Between a heater's fan and its heat sink we need 17.5 mm of height for wiring. Design the piece that keeps it.

Datum: the fan's axis and upper face; x through the heating element's thickness, y across its width, z up. Fan and heat sink are 80 mm square, clamped together by four 3.9 mm screws on a 71.5 mm square. The air opening is 76 mm, with a fixed 45 mm hub level with the fan's face.

These must not drop out of the heat sink:
- a loose profile, with its wall at x −4.45 to −1.25 and its outer panel at x −40 to −37.7;
- the element, 2.5 thick at x 0, whose middle (y ±13.5) hangs down to z 13, and whose legs on both sides of that reach z 4.25;
- two small cut-outs at x 4.45 to 12.25, y ±3.6.

Leads leave at −y through a notch 16.5 wide and must be tied there. The heat sink's spine reaches about 125 °C in use, and about 150 °C if the fan fails, when a thermostat cuts the heating.

Metal that can reach 150 °C rules out ordinary nylon, so this is a PPS-GF40 moulding.

It is a square ring, 17.5 mm high, with walls 2 mm thick at the foot, which stay clear of the fan's opening. Corner blocks with 4.5 mm holes carry the clamping force straight from fan to heat sink.

The loose pieces need support in the middle of the air stream. A single arm, 2 mm thick, runs from the −x wall to x 14 at y 3. It is as tall as the ring, so it also rests on the fan's fixed hub. A notch 5 mm wide and 4.5 mm deep lets the element's lower edge in. The loose profile stands on the arm and the −x wall, and both cut-outs stand on the arm's end.

In the −y wall, a gate 16.5 mm wide opens above a 4 mm sill. A tongue, 5 mm wide, reaches 7 mm inward from it, and the leads are tied to that.

The model, in CadQuery:

```python
"""Spacer frame."""

import math

import cadquery as cq

DRAFT = 0.5  # the mouldings' upright walls lean by this
SCREW_HOLE = 4.5
NOTCH = 16.5
FAN = 80
FAN_PITCH = 71.5
FRAME_H, FRAME_WALL, SILL, TIE_X, FRAME_ARM_Y = 17.5, 2, 4, 4.5, 3
SINK_R = 3
SPINE = 3.2
FIN_RIB = 1.8
POCKET_L = 7.8
CARD_T = 1
COVER_T = 0.5
WIRE = 0.25
SKIRT = 4.5
SLOT = CARD_T + 2 * WIRE + 2 * COVER_T
POCKET_X = SLOT / 2 + SPINE

inner = FAN / 2 - FRAME_WALL
lean = FRAME_H * math.tan(math.radians(DRAFT))

frame = (
    cq.Workplane("XY")
    .sketch()
    .rect(FAN, FAN)
    .vertices()
    .fillet(SINK_R)
    .finalize()
    .extrude(FRAME_H, taper=DRAFT)
)

arm_end = POCKET_X + POCKET_L + FIN_RIB
room = (
    cq.Sketch()
    .rect(2 * inner, 2 * inner)
    .rarray(FAN_PITCH, FAN_PITCH, 2, 2)
    .rect(8, 8, mode="s")
    .reset()
    .push([((arm_end - inner) / 2, FRAME_ARM_Y)])
    .rect(arm_end + inner, 2, mode="s")  # arm under pressure profile, element and cut-outs
    .reset()
    .vertices()
    .fillet(0.8)
    .reset()
)
room_foot = room.faces().val().outerWire()
room_top = room_foot.offset2D(lean, "intersection")[0].moved(cq.Location((0, 0, FRAME_H)))
frame = frame.cut(cq.Workplane(obj=cq.Solid.makeLoft([room_foot, room_top], True)))

screw_hole = cq.Solid.makeCone(SCREW_HOLE / 2, SCREW_HOLE / 2 + lean, FRAME_H)
frame = frame.cut(
    cq.Workplane("XY")
    .rarray(FAN_PITCH, FAN_PITCH, 2, 2)
    .eachpoint(lambda loc: screw_hole.moved(loc))
)

frame = frame.cut(
    cq.Workplane("XY", origin=(0, 0, FRAME_H - SKIRT))
    .box(2 * SLOT, 2 * FRAME_ARM_Y, SKIRT, centered=(True, False, False))
)

# gate for the wires, with a tongue for their tie
frame = frame.cut(
    cq.Workplane("XZ", origin=(0, 1 - inner, 0))
    .polyline([
        (-NOTCH / 2, SILL),
        (NOTCH / 2, SILL),
        (NOTCH / 2 + 0.5, FRAME_H),
        (-NOTCH / 2 - 0.5, FRAME_H),
    ])
    .close()
    .extrude(2 * FRAME_WALL)
)
frame = frame.union(
    cq.Workplane("XY", origin=(TIE_X, -inner - 1, SILL - FRAME_WALL))
    .box(5, 8, FRAME_WALL, centered=(True, False, False))
)

result = frame
```
